A robot's first axis takes its reference angle from a small notch on an upright bracket. This piece carries that bracket on the iron base, and must return to the same place whenever it has been taken off.

Requirements:
- The bracket is mild steel plate, 12 mm thick and 36 mm long at its root. It stands on the middle of the piece, along the robot's radius, and is joined to it for good.
- Free area on the base's milled pad: 41 mm along the radius and 69 mm across.
- The notch sits 272 mm from the axis. The wrist is 3,305 mm out, so any shift grows twelvefold there.
- The feeler presses with about 20 N.
- It must come off with ordinary hand tools.
- Yearly need: 400.

Position matters here, not strength. A shift of 0.01 mm at the notch is 0.12 mm at the wrist, so screws in clearance holes cannot locate the piece. Two 8 mm dowels do, and two M8 screws only clamp.

The plate is 40 x 66 mm and nearly fills the free area. Screws and dowels sit on opposite diagonals of a 20 x 42 mm rectangle, which puts the dowels 46.5 mm apart. The screws' centres lie 21 mm from the middle, so their heads stay 8 mm clear of the bracket's flank and leave room for its weld.

S235, laser cut, welds readily to the bracket. At 12 mm it holds the full 10 mm that each dowel stands out. The dowel holes are reamed together with the base, since reaming the two apart would leave their spacing to chance.

CAD program (OpenSCAD, mm):

```openscad
// Zero foot.

$fn = 96;

DOWEL_D = 8;
CLEAR = 9;                      // for M8 screws
ZERO_FOOT_W = 40;
ZERO_FOOT_H = 66;
BRACKET_T = 12;
CORNER_R = 3;
eps = 0.01;

function corners_of(w, h) = [[w / 2, h / 2], [-w / 2, h / 2], [-w / 2, -h / 2], [w / 2, -h / 2]];

ZERO_SPOTS = corners_of(20, 42);


module oblong(w, h, r) {
    offset(r)
        square([w - 2 * r, h - 2 * r], center = true);
}

module holes(spots, d, depth) {
    for (s = spots)
        translate([s[0], s[1], -eps])
            cylinder(d = d, h = depth + 2 * eps);
}

module zero_foot_blank() {
    oblong(ZERO_FOOT_W, ZERO_FOOT_H, CORNER_R);
}


difference() {
    linear_extrude(BRACKET_T)
        zero_foot_blank();

    // zero foot screws
    holes([ZERO_SPOTS[0], ZERO_SPOTS[2]], CLEAR, BRACKET_T);

    // dowel holes
    holes([ZERO_SPOTS[1], ZERO_SPOTS[3]], DOWEL_D, BRACKET_T);
}
```
